Along each top side of a delivery robot's frame we need one member that carries the edge of the deck and also catches the rain running off it.

Datum: robot's centre line, middle axle, floor. The deck's underside is at z = 460. Its edge lies 260 mm out, with ears to 281 mm. The corner posts' facing sides are at y = 312 and y = -415; each spans 254 to 274 mm out and has a 12 mm drain hole whose lowest point is at z = 442. A post supports the member from below at y = -60, z = 440. Two cross beams butt against its inner face, 254 mm out. The body's skin is 293 mm out, but curves in toward the front, to 288 mm at y = 312. Small plates will close whatever the posts leave open at the ends.

A person leaning on the robot puts up to 200 N on it between posts. 200 a year.

A channel open at the top does both jobs, where a closed tube would need a separate gutter beside it. I saw it from 6061-T6 channel, 30 mm wide, 20 mm high and 2 mm thick, to 727 mm between the posts.

It spans 254 to 284 mm from the centre line. The inner wall stands under the deck's edge, and the open part catches water from the edge and from the ears at 281 mm. The 2 mm floor rests at z = 440, so its upper face meets the lowest point of the drain holes and the channel can empty. Either end drains, whichever way the robot tilts.

The longest clear span is 362 mm. 200 N in its middle gives 18 N m; the section modulus at the upper edges is about 386 mm³, so the stress is near 47 MPa.

CAD program (FreeCAD, mm):

```python
"""Side gutter. It carries the deck, and catches the rain that runs off deck and lids.

x runs along it, toward the robot's front, and z up. The origin is the middle of its underside,
which lies 269 mm out from the robot's centre line, at y = -51.5 and z = 440.
"""

import FreeCAD as App
import Part
from FreeCAD import Vector

TUBE = 20
FRONT_Y = 322
REAR_Y = -425
SIDE_GUTTER = (30, TUBE, 2)


def slab(x, y, z0, z1):
    return Part.makeBox(x, y, z1 - z0, Vector(-x / 2, -y / 2, z0))


length = FRONT_Y - REAR_Y - TUBE
wide, high, wall = SIDE_GUTTER

result = slab(length, wide, 0, high).cut(slab(length, wide - 2 * wall, wall, high))
Part.show(result)
```
